Design the front half of an arc chute for a 380 V contactor pole that breaks up to 2 kA. A mirror-image half closes it at y 0.

Datum: the blowout core's axis; x up the panel, z outward.

- Arc horn: 25 mm wide, top at z 43, upper leg's outside at x 44. The arc runs along both.
- Moving contact: 25 mm wide, enters from the low side and stays below x −14 and z 110.
- Pole plate: inner face 27.3 mm from y 0. Its tab carries the chute at z 41. Its hook, an edge at z −17.3 from x 49 to 62, must hold down a 12 mm washer on the chute.
- Spring clip: its nose presses on the chute's side at x 40, z 84, pointing up and 23° outward. It needs a step to catch, 1.5 mm at most.

The chute pulls 18.5 mm up, then lifts off, by hand. Gas must leave away from the panel. Limit: z 176. 2,000 a year.

The arc has to be stretched, squeezed and cooled, and the wall must not turn into a conductor. Melamine resists tracking under an arc better than phenolic. It is compression-moulded, and splitting the chute down its middle lets the ribs and the arc's room come out without undercuts.

The half is 27 mm thick, 0.3 mm short of the pole plate. Its room is 15.5 mm deep, so the pair leaves 31 mm for the 25 mm contact and horn, behind walls of 11.5 mm. A leg reaches toward the panel beside the horn and keeps the arc in there too.

Three ribs, 50 mm long, narrow the slot to 10 mm. They start at x 12, well past the moving contact, which couldn't enter so narrow a gap. Gas leaves through an opening in the outer rim, 78 × 22 mm over both halves.

Two M6 screws join the halves. The upper one is at z −24, so its washer slides in 0.7 mm under the plate's hook and the chute can't tip. A 1.5 mm ramp on the side lifts the clip and then catches it.

The model, in CadQuery:

```python
"""Chute half front."""

import cadquery as cq

DRAFT = 1
CLEAR = {3: 3.4, 5: 5.5, 6: 6.6, 8: 9, 10: 11, 16: 17.5}  # ISO 273 clearance holes
HORN_X = 44
CHUTE_W = 54
CHUTE_GAP = 31
CHUTE_RIM = 9
CHUTE_ROUND = 3
CHUTE_X, CHUTE_Z, CHUTE_SILL, CHUTE_R = (-58, 75), (-39, 139), 41, 14
CHUTE_NOSE = [(-27, CHUTE_SILL), (-45, 33), (-54, 41), (CHUTE_X[0], 73)]
CHUTE_SCREWS, CHUTE_BOSS = [(-39, 127), (59, -24)], 20
EXHAUST_X, EXHAUST_W = (-28, 50), 22  # the arc's gas leaves here
ARC_RIBS, ARC_RIB, ARC_SLOT = (15, 33, 51), (98, 50, 6), 10  # ribs narrow the slot and cool the arc
RAMP_X, RAMP_R, RAMP_FROM, RAMP_TO, RAMP_H = 58, 27, 38, 70.1, 1.5
CLIP = (-27, 55, 23)  # x, z, angle


def outline(corners):
    """A face through corners (x, y) or (x, y, radius)."""
    face = cq.Sketch().polygon([c[:2] for c in [*corners, corners[0]]])
    for x, y, radius in [c for c in corners if len(c) > 2]:
        face = face.reset().vertices(cq.selectors.NearestToPointSelector((x, y, 0))).fillet(radius)
    return face.reset()


def span(xs, ys):
    """A rectangle between two x and two y."""
    return outline([(xs[0], ys[0]), (xs[1], ys[0]), (xs[1], ys[1]), (xs[0], ys[1])])


def chute_body():
    """The front half as the cavity forms it, with the joint face on y = 0."""
    (left, right), (bottom, top), inner = CHUTE_X, CHUTE_Z, HORN_X + 0.1
    profile = outline([*[(*corner, 4) for corner in reversed(CHUTE_NOSE)],
                       (inner, CHUTE_SILL, CHUTE_R), (inner, bottom, CHUTE_R), (right, bottom, CHUTE_R),
                       (right, top, CHUTE_R), (left, top, CHUTE_R)])
    body = (
        cq.Workplane("XZ")
        .placeSketch(profile)
        .extrude(CHUTE_W / 2, taper=DRAFT / 2)
        .faces("<Y").edges().fillet(CHUTE_ROUND)
    )
    # the ramp that the clip snaps over
    clip_x, clip_z, clip_angle = CLIP
    front = -CHUTE_W / 2
    wedge = (
        cq.Workplane("XY")
        .polyline([(RAMP_FROM, front), (RAMP_TO + RAMP_H / 3, front), (RAMP_TO, front - RAMP_H)])
        .close()
        .extrude(RAMP_R + 1, both=True)
    )
    ramp = (
        cq.Workplane("XZ", origin=(RAMP_X, front, 0))
        .circle(RAMP_R)
        .extrude(RAMP_H)
        .intersect(wedge)
        .rotate((0, 0, 0), (0, 1, 0), -clip_angle)
        .translate((clip_x, 0, clip_z))
    )
    screws = (
        cq.Workplane("XZ")
        .pushPoints(CHUTE_SCREWS)
        .circle(CLEAR[6] / 2)
        .extrude(CHUTE_W / 2, taper=-DRAFT / 2)
    )
    return body.union(ramp).cut(screws)


def make_chute_half_front():
    (left, right), top = CHUTE_X, CHUTE_Z[1]
    wall, floor = right - CHUTE_RIM, CHUTE_SCREWS[1][1] + CHUTE_BOSS / 2
    boss_x, boss_z = CHUTE_SCREWS[0]
    boss_left, boss_right, boss_low = boss_x - CHUTE_BOSS / 2, boss_x + CHUTE_BOSS / 2, boss_z - CHUTE_BOSS / 2
    # the arc's room
    room = (
        cq.Workplane("XZ")
        .placeSketch(outline([(left - 5, floor), (wall, floor, 5), (wall, top - CHUTE_RIM, 5),
                              (boss_right, top - CHUTE_RIM), (boss_right, boss_low, 8),
                              (boss_left, boss_low, 8), (boss_left, top + 5), (left - 5, top + 5)]))
        .extrude(CHUTE_GAP / 2, taper=DRAFT)
    )
    exhaust = (
        cq.Workplane("XZ")
        .placeSketch(span(EXHAUST_X, (top - 2 * CHUTE_RIM, top + 5)))
        .extrude(EXHAUST_W / 2, taper=DRAFT)
    )
    rib_z, rib_length, rib_width = ARC_RIB
    ribs = (
        cq.Workplane("ZX", origin=(0, -CHUTE_GAP / 2, 0))
        .pushPoints([(rib_z, x) for x in ARC_RIBS])
        .slot2D(rib_length, rib_width)
        .extrude((CHUTE_GAP - ARC_SLOT) / 2, taper=3 * DRAFT)
    )
    return chute_body().cut(room).cut(exhaust).union(ribs)


result = make_chute_half_front()
```
